Staff lift a top-hinged door to reach the linkage of a circuit breaker and need both hands free. Design the stay that props the door.

Sizes are in mm with the door shut: "down" from the hinge axis, "behind" from the frame's face. The hinge axis lies 15 in front of that face.

- One end turns on a screw in the door, 112 down and 2 behind.
- The stay slides on a second screw, fixed to the frame, 250 down and 22 behind.
- Both screws have shoulders 8 in diameter and 3.5 long.
- The door lifts by 78°. There the stay must catch by itself, and a hand must be able to free it.
- It must not stop the door from shutting.
- The frame's sill is 426 down.
- Each door has one stay, at one end. On the rear door next to the control cabinet it is the end away from the cabinet. There a cheek of the linkage stands in the stay's plane, 65 behind and from about 250 down to the sill.
- The lifted door, 7 kg, presses along the stay with about 145 N (69 N × 230/110).
- Service is outdoors, in damp air. 800 stays a year.

The two screws are 139 mm apart with the door shut and 254 mm apart at 78°. A flat strip with a slot between these distances follows the door, and a notch at the slot's far end does the propping.

The notch goes 8 mm sideways, on the upper side of the slot. When the door reaches its height, the strip drops by its own weight and the fixed screw enters the notch. The door's weight then presses the notch's side against the screw. Raising the strip by hand frees it.

The slot starts 3 mm before the shut position, so the door closes on its seal and not on the strip. Hole and slot are 8.3 mm wide for the 8 mm shoulders.

On the way up, the strip's end swings to 85 mm behind the frame's face. On the rear door next to the cabinet, with the screws at the end away from the cabinet, it strikes the cheek, 65 mm behind, after about 4°, and that door can't be lifted. So I ask the designer of the door and frame to put both screws, with the door's rib and the frame's lug that carry them, at the door's end beside the cabinet, with the strip again 10 mm in from the frame's leg. There the nearest cheek ends 31 mm to the side of the strip. The strip is flat and fits either end, so one shape serves every door.

I laser cut it from 3 mm stainless 304 and passivate it, since paint would rub off along the slot. The strip is 22 mm wide, which leaves 6.85 mm on each side of the slot. Taken as slotted over its whole length, it buckles at about 900 N (π² × 195,000 × 31/254²), against a load of 145.

CAD program (build123d, mm):

```python
"""Box door stay. The origin is the hole for the door's screw, X runs along the slot, and -Y is the upper side when the door is lifted."""

from math import acos, atan2, ceil, cos, degrees, dist, hypot, radians, sin
from build123d import *

def polar(radius, angle, centre=(0, 0)):
    return centre[0] + radius * cos(radians(angle)), centre[1] + radius * sin(radians(angle))


def heading(start, end):
    return degrees(atan2(end[1] - start[1], end[0] - start[0]))


def swung(point, angle, centre=(0, 0)):
    """Where a point of a lever lies when the lever is turned by angle and pivoted at centre."""
    return polar(hypot(*point), heading((0, 0), point) + angle, centre)


HINGE_DEPTH = 15
DOOR_LIFT = 78
STAY_EYE, STAY_DEPTH, STAY_W, STAY_T, STAY_HOLE = (112, -2), -22, 22, 3, 8.3


def stay_sizes(along, swing, rib, notch=0):
    pin, opened = (along, STAY_DEPTH), swung((STAY_EYE[0], STAY_EYE[1] - HINGE_DEPTH), swing, (0, HINGE_DEPTH))
    angle = heading(STAY_EYE, pin)
    return dict(pin=pin, swing=swing, rib=rib, notch=notch, angle=angle, slot=(dist(STAY_EYE, pin) - 3, dist(opened, pin)), turn=ceil(swing + angle - heading(opened, pin)))


BOX_STAY = stay_sizes(250, DOOR_LIFT, rib=420, notch=8)
CUT = Mode.SUBTRACT
CENTRE = [(0, 0)]


def outline(points, plane=Plane.XY):
    """A closed sketch through (u, v), or (u, v, radius) where the corner is rounded."""
    with BuildSketch(plane) as sketch:
        Polygon(*[point[:2] for point in points], align=None)
        for radius in sorted({point[2] for point in points if len(point) == 3}):
            rounded = [point[:2] for point in points if point[2:] == (radius,)]
            fillet([v for v in sketch.vertices() if any(dist((v.X, v.Y), point) < 0.001 for point in rounded)], radius)
    return sketch.sketch


def prism(points, start, end, plane=Plane.XY, mode=Mode.ADD):
    extrude(outline(points, plane.offset(start)), end - start, dir=plane.z_dir, mode=mode)


def boss(diameter, start, end, at=CENTRE, plane=Plane.XY, mode=Mode.ADD):
    with BuildSketch(plane.offset(start)) as sketch, Locations(*at):
        Circle(diameter / 2)
    extrude(sketch.sketch, end - start, dir=plane.z_dir, mode=mode)


def bore(diameter, start, end, at=CENTRE, plane=Plane.XY):
    boss(diameter, start, end, at, plane, CUT)


def arm(hub_r, tip, tip_r, start, end, hub=(0, 0)):
    """A lever's arm: two eyes and their tangents."""
    way, tangent = heading(hub, tip), degrees(acos((hub_r - tip_r) / dist(hub, tip)))
    with BuildSketch(Plane.XY.offset(start)) as sketch:
        with BuildLine():
            near = ThreePointArc(*[polar(hub_r, way + a, hub) for a in (tangent, 180, -tangent)])
            far = ThreePointArc(*[polar(tip_r, way + a, tip) for a in (-tangent, 0, tangent)])
            Line(near @ 1, far @ 0)
            Line(far @ 1, near @ 0)
        make_face()
    extrude(sketch.sketch, end - start, dir=(0, 0, 1))


stay = BOX_STAY

(near, far), notch = stay["slot"], stay["notch"]
with BuildPart() as piece:
    if notch:
        half = STAY_W / 2
        prism([(-half, -half, 10), (far - 30, -half, 10), (far - 15, -half - notch, 10), (far + 14, -half - notch, 10), (far + 14, half, 10), (-half, half, 10)], 0, STAY_T)
    else:
        arm(STAY_W / 2, (far + 3, 0), STAY_W / 2, 0, STAY_T)
    bore(STAY_HOLE, 0, STAY_T)
    with BuildSketch():
        SlotCenterPoint(((near + far) / 2, 0), (far, 0), STAY_HOLE)
        if notch:
            SlotCenterPoint((far, -notch / 2), (far, 0), STAY_HOLE)
    extrude(amount=STAY_T, mode=CUT)

result = piece.part
```
